A conveyor's drive pulley is a tubular shell on a shaft, and a disc near each end must join the two, pass on the drive torque, and carry up to 1 kN from the belt. The gearmotor turns one end of the shaft, and the shaft between the discs twists far more easily than the shell, so the disc at that end takes nearly all of the 77 N m. Taking the shoulder inside the shell as datum, the shell's seat is 142.00 mm in bore and runs 22 mm outwards to the shell's end, while the shaft's seat is 28.05 mm in diameter and runs 22.8 mm outwards from a 30 mm collar that ends 0.3 mm inside the datum. Both seats are held to JS7 or js7; the maker has no welder, the pulley must run true, and 400 discs are needed a year.

With no welding, a press fit is the plainest joint that carries torque and needs no keys or screws. The bore is 28.00 on the 28.05 shaft, and the rim is 142.09 in the 142.00 shell. With JS7 and js7 bands, the least tightness is 0.029 at the shaft and 0.050 at the rim. The hold is estimated at 140 N m or more, still to be tested, against 77 N m at the gearmotor's end, a margin of about 1.8.

The small diameter needs more length for its grip, so a 60 hub makes the bore 22 long, flush with the shell's end. The rim needs only 12.

The disc is turned from S355. The hub is cut first; then, held by the hub, rim and bore are cut in one chucking, so the shell runs true to the shaft. Chamfers of 0.5 lead both fits in, and both are masked when the disc is zinc plated.

The model, in FreeCAD:

```python
"""Drive disc."""

import FreeCAD as App
import Part
from FreeCAD import Vector

FACE = 352
BREAK = 0.5
DISC_SEAT = 142
DISC_T = 12
DISC_Y = 154
HUB_D, HUB_L, HUB_BORE = 60, FACE / 2 - DISC_Y, 28
DISC_D = DISC_SEAT + 0.09

r, hub, bore = DISC_D / 2, HUB_D / 2, HUB_BORE / 2

profile = Part.makePolygon([
    Vector(bore + BREAK, 0, 0),
    Vector(r - BREAK, 0, 0),
    Vector(r, 0, BREAK),
    Vector(r, 0, DISC_T),
    Vector(hub, 0, DISC_T),
    Vector(hub, 0, HUB_L - BREAK),
    Vector(hub - BREAK, 0, HUB_L),
    Vector(bore, 0, HUB_L),
    Vector(bore, 0, BREAK),
    Vector(bore + BREAK, 0, 0),
])

result = Part.Face(profile).revolve(Vector(0, 0, 0), Vector(0, 0, 1), 360)
Part.show(result)
```
